- Sits under the top cover of a household robot, round its two push keys, and keeps them from rattling.
- Together the keys form an oblong with round ends, 14 x 30, in a cover opening of 14.4 x 30.4.
- Below the cover each key has a flange; the two make an outline of 17.2 x 33.2. Resting on their switches, the flanges are 0.7 under the cover, give or take a few tenths.
- The switches need 1.6 N and 0.25 of travel. The part must never press one by itself.
- It must not show in the gap round the keys.
- 300,000 a year, one for both keys.

Since the keys may stand a little high or low, the part has to be springy and weak: soft foam, not rubber.

It is 1.5 thick in a gap of 0.7, and the 0.8 of squeeze holds both keys on their switches. Foam 1 thick would not do: a key that stands 0.3 low leaves a gap of 1, and would no longer be held. At 1.5 the foam is squeezed by 0.5 over such a key, and by 1.1 over one that stands 0.3 high. So deep a squeeze needs open cells; closed ones would trap their air and press the switch. That the force stays well under 1.6 N is to be tested with the chosen foam, in the smallest gap, 0.4.

A single ring serves both keys. Its opening is 15.4 x 31.4, which is 0.5 wider than the cover's on each side. Die-cutting and sticking soft foam can be out by some 0.4 together, so with only 0.1 on each side it could show in the gap and rub on the keys. The band is 2.1 wide: the inner 0.9 bears on the flanges, and the rest gives the glue more area on the cover. The ring is flat, so it is die-cut from sheet with an adhesive back.

The part in build123d (millimetres):

```python
"""Key foam."""

from build123d import *

DRAFT = 1
KEY_W = 14
KEY_L = 30


def rect(x0, x1, y0, y1, r=0):
    with BuildSketch() as s:
        with Locations(((x0 + x1) / 2, (y0 + y1) / 2)):
            RectangleRounded(abs(x1 - x0), abs(y1 - y0), r) if r else Rectangle(abs(x1 - x0), abs(y1 - y0))
    return s.sketch


def prism(plan, z0, z1, draft=0, on=Plane.XY):
    """The plan extruded from z0, where it has its size, to z1, narrowing by the draft."""
    way, solids = on.z_dir * (1 if z1 > z0 else -1), []
    for face in plan.faces():
        solid = Solid.extrude(on.offset(z0) * face, way * abs(z1 - z0))
        if draft:
            walls = [f for f in solid.faces() if abs(f.normal_at().dot(way)) < 0.5]
            solid = solid.draft(walls, Plane(on.offset(z0).origin, z_dir=way), draft)
        solids.append(solid)
    return solids[0] if len(solids) == 1 else Compound(solids)


def pad(plan, z0, z1, draft=DRAFT, on=Plane.XY):
    add(prism(plan, z0, z1, draft, on))


def make_gasket(plan, thickness):
    with BuildPart() as p:
        pad(plan, 0, thickness, 0)
    return p.part


w, l = KEY_W / 2 + 0.7, KEY_L / 2 + 0.7  # 0.5 clear of the cover's edge, since cutting and sticking can be out by 0.4

result = make_gasket(rect(-w - 2.1, w + 2.1, -l - 2.1, l + 2.1, w + 1.6) - rect(-w, w, -l, l, w - 0.3), 1.5)  # open-celled foam
```
